Each side of a toy bus has a flat gear case, and this part closes it and carries the wheels' outer bearings. Origin: midway between the axles on the case's rim; u along the bus, v up, z outward, in mm.
- Case rim: u ±27.7, v −9 to 13, with a hump u ±15.6 up to v 18.1. It offers 2 mm screw bosses at (±21.5, 9.7) and 1.64 locating holes at (±14.7, −6.3).
- Axles: 5.8 journals at (±20, 0), ending at z 4.5. Each presses up with 95 N when a child leans on the roof.
- Four 1.5 pins at (0, 0), (0, 9) and (±8.6, 0) end at z 2.1 and need support. The gear at (0, 9) ends at z −3.2 and needs 0.15 of play on that side.
- Wheels turn beyond z 3.7; each is hollow round its axle, 24.8 across, up to z 4.6. Below v −4.2 a fixed wall stands at z 1.4.
- A circuit board's edge stands at z 0.3, v 19 to 20. Loose leads above it must stay off the tyres.
- 200,000 a year, greased inside.

The 95 N at each axle decides the shape. Bearings of 6.0 mm bore and 4.2 mm length keep the pressure to 95 / (5.8 × 4.2) = 3.9 MPa, which greased ABS can take for a moment. The plate is only 1.2 mm thick, so two ribs, 9 mm long, run up from each bearing past the lid screw and lead the load toward the case's wall.

The lid is injection moulded. One mould half forms pegs and bores together, so that they keep their centres.

Pins sit in blind hexagonal holes: a tight pin crushes the flats and does not split the boss. These bosses end at z = 3.1, 0.6 mm short of the wheels. At (0, 9) a boss reaches 3.05 mm inward and sets the gear's end play.

A fence rises to v = 29.5 to hold back the leads. It stands 0.6 mm further out than the plate, which leaves 0.3 mm to the circuit board.

The model, in build123d:

```python
"""Gear lid. Its inner face lies on z = 0."""

from build123d import *

SIDES = (1, -1)
WHEELBASE = 40
TYRE_D = 33
AXLE_Z = TYRE_D / 2
CLEAR = 2.2
FLOOR = 7.5
MODULE = 0.4
FIRST = (36, 9)
SECOND = (36, 12)
IDLER = 31
FIRST_AT = (0, MODULE * (FIRST[1] + SECOND[0]) / 2)
IDLER_U = MODULE * (SECOND[1] + IDLER) / 2
PINS_AT = [FIRST_AT, (0, 0), (IDLER_U, 0), (-IDLER_U, 0)]
AXLES_AT = [(s * WHEELBASE / 2, 0) for s in SIDES]
CASE_WALL, CASE_DEEP, CASE_HALF, CASE_SHOULDER, HUMP_HALF, CASE_TOP = 1.2, 9.3, 27.7, 13, 15.6, 18.1
CASE_LOW = FLOOR - AXLE_Z
FACE = 1.5
LAYER_GAP = 0.8  # between wheels that overlap: more than the end play and tilt of both
TIER = [CASE_WALL + LAYER_GAP / 2 + k * (FACE + LAYER_GAP) for k in range(3)]  # where the three layers of gears begin
PIN_D = 1.5
PIN_L = 12
PIN_FOOT = -0.6
PIN_BOSS_D = 3.6
PIN_FLOOR = 0.8  # under a pin's seat
JOURNAL_OUT = 5.8
JOURNAL_PLAY = 0.2
BEARING_END, GUSSET = 13.5, 2.6
BRACE_RUN, BRACE_ANGLES = 9, (60, 105)  # two long gussets pass each lid screw, and lead a wheel's load to the case's wall
LID_SCREW, LID_PEG, PEG_D = (21.5, 9.7), (14.7, -6.3), 1.5
FENCE_HALF, FENCE_TOP = 24, 29.5  # on the lid, beside the main board: it keeps the leads off the tyres
BELOW, ABOVE = (Align.CENTER, Align.CENTER, Align.MAX), (Align.CENTER, Align.CENTER, Align.MIN)


def level(z):
    return Plane.XY.offset(z)


def both(x, y):
    return [(s * x, y) for s in SIDES]


def strip(x0, x1, y0, y1):
    """A rectangle by its bounds."""
    with BuildSketch() as outline:
        with Locations(((x0 + x1) / 2, (y0 + y1) / 2)):
            Rectangle(abs(x1 - x0), abs(y1 - y0))
    return outline.sketch


def turned(*profile):
    """A solid of revolution about z, from radii and heights."""
    with BuildPart() as part:
        with BuildSketch(Plane.XZ):
            with BuildLine():
                Polyline(*profile, close=True)
            make_face()
        revolve(axis=Axis.Z)
    return part.part


def hexagon(across_flats):
    with BuildSketch() as outline:
        RegularPolygon(across_flats / 2, 6, major_radius=False)
    return outline.sketch


def pin_seat(deep):
    """A hexagonal hole with a lead-in, from z = 0 up. If it comes out tight, the pin crushes its flats and doesn't split the boss."""
    with BuildPart() as seat:
        extrude(hexagon(PIN_D + 0.05), deep)
        Cone(PIN_D / 2 + 0.2, PIN_D / 2 - 0.1, 0.45, align=ABOVE)
    return seat.part


def case_outline(inset=0.0):
    with BuildSketch() as outline:
        add(strip(-CASE_HALF + inset, CASE_HALF - inset, CASE_LOW + inset, CASE_SHOULDER - inset))
        add(strip(-HUMP_HALF + inset, HUMP_HALF - inset, 0, CASE_TOP - inset))
        fillet(outline.vertices().filter_by(lambda v: abs(v.X) > HUMP_HALF + 1 or v.Y > CASE_SHOULDER + 1), 3 - inset)
    return outline.sketch


def gusset(run, toe=0):
    """A rib on the gear lid, from an axle's bearing so far along +x, where it is `toe` high."""
    root = (JOURNAL_OUT + JOURNAL_PLAY) / 2 + 1
    with BuildPart() as rib:
        with BuildSketch(Plane.XZ):
            with BuildLine():
                Polyline((root - 0.5, CASE_WALL / 2), (root + run, CASE_WALL / 2), (root + run, CASE_WALL + toe), (root, CASE_WALL + GUSSET), (root - 0.5, CASE_WALL + GUSSET), close=True)
            make_face()
        extrude(amount=0.5, both=True)
    return rib.part


pin_end, bearing, bore = PIN_FOOT + PIN_L - CASE_DEEP, BEARING_END - CASE_DEEP, (JOURNAL_OUT + JOURNAL_PLAY) / 2
spacer = TIER[2] + 0.05 - CASE_DEEP
with BuildPart() as fence:  # half a wall further out than the plate, so that the main board drops in between this fence and that of the bus's other side
    with BuildSketch(level(CASE_WALL / 2)):
        add(strip(-FENCE_HALF, FENCE_HALF, CASE_SHOULDER - 1, FENCE_TOP))
        fillet(vertices().group_by(Axis.Y)[-1], 4)
        add(case_outline(1), mode=Mode.SUBTRACT)
    extrude(amount=CASE_WALL)
    chamfer(fence.faces().sort_by(Axis.Z)[0].edges().filter_by(lambda e: e.center().Y > CASE_TOP), 0.4)
with BuildPart() as lid:
    with BuildSketch():
        add(case_outline())
        with Locations(*both(*LID_SCREW)):
            Circle(CLEAR / 2, mode=Mode.SUBTRACT)
    extrude(amount=CASE_WALL)
    add(fence.part)
    with Locations(*PINS_AT):
        Cylinder(PIN_BOSS_D / 2, pin_end + 0.2 + PIN_FLOOR, align=ABOVE)
    with Locations(FIRST_AT):
        Cylinder(PIN_BOSS_D / 2, -spacer, align=BELOW)
    for at in PINS_AT:
        low = spacer if at == FIRST_AT else 0
        with Locations((*at, low)):
            add(pin_seat(pin_end + 0.2 - low), mode=Mode.SUBTRACT)
    with Locations(*AXLES_AT):  # outer bearings of the axles; below them stands the fixed wall, so no rib runs down
        add(turned((0, 0), (bore + 1.05, 0), (bore + 0.95, bearing), (0, bearing)))
        with PolarLocations(0, 2):
            add(gusset(GUSSET))
        add(turned((0, 0), (bore + 0.3, 0), (bore + 0.02, 0.3), (bore - 0.02, bearing), (0, bearing)), mode=Mode.SUBTRACT)
    with Locations(*[Location(at, 90 + s * (angle - 90)) for s, at in zip(SIDES, AXLES_AT) for angle in BRACE_ANGLES]):
        add(gusset(BRACE_RUN, 0.8))
    with Locations(*both(*LID_PEG)):
        add(turned((0, 0), (PEG_D / 2, 0), (PEG_D / 2, -2.5), (PEG_D / 2 - 0.25, -2.8), (0, -2.8)))

result = lid.part
```
